On the right half of a drone's V-tail, a hinged surface 181 mm long steers in pitch and yaw, moving 28° one way and 20° the other. The tail section is symmetrical about the hinge line, about 14 mm thick there, and narrows to 3.2 mm at a straight edge 45 mm behind. Two pinned hinges, 3 mm pegs reaching 20 mm back, stand 31 and 146 mm from the inboard end. The fixed tail's face is 1 mm ahead of the hinge line. A plate glued on the inboard end brings the servo's torque; air loads at 22 m/s need about 0.03 N m of it. Low mass matters, as it sits far behind the balance point. Annual quantity: 200.

Weight this far aft has to be balanced in the nose, so the surface is plain moulded foam with nothing bonded along it. With 0.03 N m over only 181 mm, the foam section carries the twist without a spar.

The nose begins 1 mm behind the hinge line. A 4 mm flat and 27° bevels on both sides leave more than 0.8 mm to the fixed face at 28°, and the same shape serves the smaller travel the other way.

Two 3 mm holes take the hinge pegs, reaching 21 mm behind the hinge line. The section is symmetrical, so they run straight back along its middle and keep about 3 mm of foam above and below their ends. A drilling jig sets both on one line after moulding; a misaligned pair would make the hinges bind.

The inboard end is cut square, as a flat glue face for the drive plate.

The model, in CadQuery:

```python
"""Right ruddervator.

x runs along the tail panel from the apex of the V, and this right half lies at -x; y runs aft.
The hinge line is at y = 647, z = 0, and the inboard end at x = -124.
"""

import math
import cadquery as cq

FAR = 1200
EDGE = 3.2  # blunt trailing edges
SERVO_BOX_W = 24
TAIL_JOINT = 95
TAIL_TIP_X = 325
TAIL_LEADING, TAIL_TIP_LEADING, TAIL_TRAILING = 503, 568, 692
TAIL_T, TAIL_TIP_T = 20, 15
TAIL_FORM = [(0, 0), (2, 0.3), (8, 0.6), (20, 0.88), (38, 1), (60, 0.93), (77, 0.72)]  # per cent of chord, share of thickness
RUDDER_Y = 647
RUDDER_END = 305
RUDDER_HINGES = (155, 270)
DRIVE_PLATE_T = 4
HINGE_GAP, HINGE_D, HINGE_L, DRILL_POINT, NOSE_BEVEL = 1, 3, 20, 0.9, 27
DRIVE_PLATE_X = SERVO_BOX_W + HINGE_GAP + DRIVE_PLATE_T / 2
SURFACE_X = DRIVE_PLATE_X + DRIVE_PLATE_T / 2


def tail_section(front, rear, thickness):
    """Points in (y, z), from the trailing edge under the nose and back over the top."""
    top = [(front + (rear - front) * along / 100, share * thickness / 2) for along, share in TAIL_FORM] + [(rear, EDGE / 2)]
    under = [(y, -z) for y, z in top[:0:-1]]
    return under + top


def tail_skin():
    """The tail panel from its joint to the start of the rounded tip."""
    stations = [math.sqrt(along) for along, _ in TAIL_FORM] + [10]
    parameters = [-s for s in stations[:0:-1]] + stations
    return (
        cq.Workplane("YZ", origin=(-TAIL_TIP_X, 0, 0))
        .spline(tail_section(TAIL_TIP_LEADING, TAIL_TRAILING, TAIL_TIP_T), parameters=parameters)
        .close()
        .workplane(offset=TAIL_TIP_X - TAIL_JOINT)
        .spline(tail_section(TAIL_LEADING, TAIL_TRAILING, TAIL_T), parameters=parameters)
        .close()
        .loft(ruled=True)
    )


def control_surface(skin, x0, x1, y, z):
    """The skin behind a hinge line, its nose bevelled on both sides."""
    nose, back = y + HINGE_GAP, 20 * math.tan(math.radians(NOSE_BEVEL))
    outline = [(nose, z + 2), (nose, z - 2), (nose + back, z - 22), (FAR, z - 22), (FAR, z + 22), (nose + back, z + 22)]
    return skin.intersect(cq.Workplane("YZ", origin=(x0, 0, 0)).polyline(outline).close().extrude(x1 - x0))


def hinge_hole(x, y, z):
    depth, radius = HINGE_L + HINGE_GAP, HINGE_D / 2
    return (
        cq.Workplane("XY", origin=(x, y, z))
        .polyline([(0, 0), (radius, 0), (radius, depth), (0, depth + DRILL_POINT)])
        .close()
        .revolve(360, (0, 0), (0, 1))
    )


result = control_surface(tail_skin(), -RUDDER_END, -(TAIL_JOINT + SURFACE_X), RUDDER_Y, 0)
for x in RUDDER_HINGES:
    result = result.cut(hinge_hole(-x, RUDDER_Y, 0))
```
